- In a robot joint, this part ties motor rotor, brake and encoder disc to the hollow motor shaft. It turns at 3,030 rpm with up to 2.4 N m.
- Datum: the rear face of the shaft bearing's inner ring, Ø28.8 mm outside.
- Shaft: a knurled tail, Ø24.5 mm, from 0 to 20 mm.
- Rotor: 51 mm bore, from −3 to 20 mm, 170 g, bonded.
- A fixed bearing boss, up to Ø46 mm, rises to 1.5 mm inside the rotor.
- Brake: a Ø42 mm disc spring (395 N), two keyed washers and a wheel, all of about 30 mm bore, stacked from 25.6 to 29 mm. A standard 30 × 1.5 mm circlip closes the stack. The washers' tabs are half-rounds of about 3 mm.
- Encoder disc: 28 mm bore, 1.5 mm thick, from 32 mm.
- 9,000 needed yearly.

Everything here must run true to one shaft, so it is one turned part in 7075-T6, stepped so that the rotor slides on from the front and the rest from the rear.

A Ø28.5 mm nose rests on the bearing's inner ring and stays clear of the outer one. The drum under the rotor starts at 2.5 mm, 1 mm above the fixed boss. That still supports 17.5 mm of the rotor, and the bond carries only 2.4 / 0.0255 = 94 N over 2,800 mm². A Ø53.5 mm rim stops the rotor.

Above it, a Ø44 mm collar backs the disc spring at its outer edge. The Ø29.9 mm seat carries the brake stack and has the circlip's groove, Ø28.6 mm. One round-bottomed keyway turns both washers with the hub. It leaves 1.2 mm of wall over the 24.5 mm bore, the thinnest place, and a reason for the strong alloy. The last step, Ø27.94 mm, centres the encoder disc for bonding.

The part in CadQuery (millimetres):

```python
"""Large rotor hub. The datum, the rear face of the bearing's inner ring, lies at z = -17; +z points to the rear."""

import cadquery as cq

INCH = 25.4
BOND = 0.06
BREAK = 0.4
JOURNAL = 25
BEARING_W = 7
INNER_RING = 28.8
BEARING_Z = -24
ROTOR_BORE = 51
STACK = (-20, 3)
HUB_COLLAR = 44
WHEEL_SEAT = 30
WHEEL_PLAY = 0.1
WHEEL_Z = 10.2
WHEEL_T = 1.21
THRUST_T = 0.61
WASHER_ROOM = 1
WASHER_Z = WHEEL_Z - THRUST_T - WASHER_ROOM
CLIP_Z = WHEEL_Z + WHEEL_T + THRUST_T
KEYWAY = INCH / 8
CLIP_T = 1.5
CLIP_GROOVE = (28.6, 1.6)
DISC = (40, 28, 1.5)
MOTOR_DISC_Z = 15
PLATE_Z = 20


def broken(profile):
    """A closed profile of (diameter, z) or (diameter, z, chamfer) as (radius, z), with its chamfers cut."""
    corners, points = [cq.Vector(p[0] / 2, p[1]) for p in profile], []
    for k, (p, here) in enumerate(zip(profile, corners)):
        sides = (corners[k - 1], corners[(k + 1) % len(corners)])
        points += [here + (side - here).normalized() * p[2] for side in sides] if len(p) > 2 else [here]
    return [(p.x, p.y) for p in points]


boss_top = BEARING_Z + BEARING_W + 1.5
hub_bore = JOURNAL - 0.5
low, drum, top = BEARING_Z + BEARING_W, boss_top + 1, MOTOR_DISC_Z + DISC[2]
nose, rotor, wheel, groove = INNER_RING - 0.3, ROTOR_BORE - BOND, WHEEL_SEAT - WHEEL_PLAY, CLIP_Z + CLIP_T
stop = ROTOR_BORE + 2.5

rotor_hub_profile = [
    (hub_bore, low, BREAK), (nose, low), (nose, drum), (rotor, drum, BREAK), (rotor, STACK[1]),
    (stop, STACK[1]), (stop, STACK[1] + 2, BREAK), (HUB_COLLAR, STACK[1] + 2),
    (HUB_COLLAR, WASHER_Z), (wheel, WASHER_Z),
    (wheel, groove - CLIP_GROOVE[1]), (CLIP_GROOVE[0], groove - CLIP_GROOVE[1]), (CLIP_GROOVE[0], groove), (wheel, groove),
    (wheel, MOTOR_DISC_Z, 0.3), (DISC[1] - BOND, MOTOR_DISC_Z), (DISC[1] - BOND, top, 0.3), (hub_bore, top, BREAK),
]

piece = cq.Workplane("XZ").polyline(broken(rotor_hub_profile)).close().revolve(360, (0, 0), (0, 1))

# keyway of the thrust washers
keyway = (
    cq.Workplane("XY", origin=(WHEEL_SEAT / 2, 0, WASHER_Z))
    .circle(KEYWAY / 2)
    .extrude(PLATE_Z - WASHER_Z)
)

result = piece.cut(keyway)
```
